Behind a blower's axial fan, this duct finishes taking out the swirl and closes the ring of air into a full round stream. Distances run downstream, in mm, from the face where it meets three screw bosses on radius 51.5, spaced 120°, one of them level with the axis on the left, looking downstream, for 2.9 mm screws.

- Upstream duct: its end enters from 0 to 43, outside 92.4 narrowing to 91.5, bore 87.6. Its 45.5 hub and seven evenly spaced vanes, one of them at the top, 1.9 thick and axial by then, stop at 43.
- Motor: 40 across, from 20 to 75, on the axis. It loses 120 W and needs air drawn in behind it. Three leads, up to 3 across, come out at the top, at 45.5, 49 and 52.5, already fitted when this part slides on.
- Housing: grips the outside at 97 to 103, on 92.0 to 91.9.
- Next duct: bore 92.4, starts at 106; this part enters by 7.

0.17 m³/s, damp and dusty. 100,000 a year.

Nothing heavy hangs on this part, but it sits round a warm motor and must stay round. PP-GF30 is stiff enough, and injection moulding along the axis suits the shape.

The socket fits over the upstream duct with about 0.35 mm all round, and three ears take the screws. Seven straight vanes carry on from those upstream. They are 30 mm long and thin from 1.9 to 1.1 mm, so they leave a narrow wake.

The vanes hold the tail cone, which has a 2 mm wall. It covers the motor almost at full width, then curves in and ends at 181 mm, 7 mm across. A blunt end would leave a large dead wake in the stream.

Six slots in the cone, each 24 x 4 mm, let air in behind the motor. At the top an open slot runs forward to 55 mm, so the part slides on past the leads. It takes the place of the first 12 mm of the top vane.

The part in CadQuery (millimetres):

```python
"""Straightener."""

import cadquery as cq

WALL = 2.5
RIM_X = 268
HUB_R = 23
BORE_R = 43.7
VANES = 7
MOTOR_X = 37
COLLECTOR_L = 60
BOSS_X = 17
BOSS_R = 51.5
BOSSES = 3
SOCKET_L, VANE_L = COLLECTOR_L - BOSS_X, 30
VANE = 1.9
CONE, CONE_ROUND = [(SOCKET_L, HUB_R - 0.25), (126, HUB_R - 1.2), (181, 3.6)], 240  # the straightener's tail
CONE_WALL, CONE_SLOTS, CONE_SLOT = 2, 6, (138, 162, 4)  # from, to, width; cooling air enters here, runs back through the motor and leaves behind the fan's hub
LEADS = (25.5, 29, 32.5)
DIFFUSER_X = 391


def around(body, count):
    return [body.rotate((0, 0, 0), (1, 0, 0), 360 * k / count) for k in range(count)]


def lead_slot():
    """Where the motor's leads leave the straightener."""
    end = MOTOR_X - BOSS_X + LEADS[-1] + 2.5
    return (
        cq.Workplane("XY", origin=(0, 0, HUB_R - 5))
        .polyline([(-1, -2.1), (end, -1.7), (end, 1.7), (-1, 2.1)])
        .close()
        .extrude(32)
    )


step, end, (first, last, wide) = SOCKET_L + WALL, DIFFUSER_X + 7 - RIM_X - BOSS_X, CONE_SLOT

ring = (
    cq.Workplane("XZ")
    .polyline([(x, BORE_R + r) for x, r in ((0, 2.85), (SOCKET_L, 2.4), (SOCKET_L, 0.1), (end, 0.8), (end, 2.15), (step, 2.85), (step, 4.25), (0, 4.7))])
    .close()
    .revolve(360, (0, 0, 0), (1, 0, 0))
)

cone_profile = (
    cq.Sketch()
    .polygon([*CONE, *((x, r - CONE_WALL) for x, r in CONE[::-1]), CONE[0]])
    .vertices(">>X[1]")
    .fillet(CONE_ROUND)
)
cone = cq.Workplane("XZ").placeSketch(cone_profile).revolve(360, (0, 0, 0), (1, 0, 0))
cone_slot = cq.Workplane("XY", origin=((first + last) / 2, 0, 0)).box(last - first, wide, HUB_R, centered=(True, True, False))
for slot in around(cone_slot, CONE_SLOTS):
    cone = cone.cut(slot)

vane = (
    cq.Workplane("XY", origin=(0, 0, HUB_R - 1.5))
    .polyline([(SOCKET_L, -VANE / 2), (SOCKET_L + VANE_L, -0.55), (SOCKET_L + VANE_L, 0.55), (SOCKET_L, VANE / 2)])
    .close()
    .extrude(BORE_R - HUB_R + 3)
)
part = ring.union(cone)
for blade in around(vane, VANES):  # they carry on the upstream duct's vanes
    part = part.union(blade)

bosses = (
    cq.Workplane("YZ")
    .polarArray(BOSS_R, 0, 360, BOSSES)
    .circle(4)
    .extrude(WALL)
    .union(cq.Workplane("YZ").polarArray(BOSS_R - 4.8 / 2, 0, 360, BOSSES).rect(4.8, 8).extrude(WALL))
    .cut(cq.Workplane("YZ").polarArray(BOSS_R, 0, 360, BOSSES).circle(1.6).extrude(WALL))
)

result = part.union(bosses).cut(lead_slot())
```
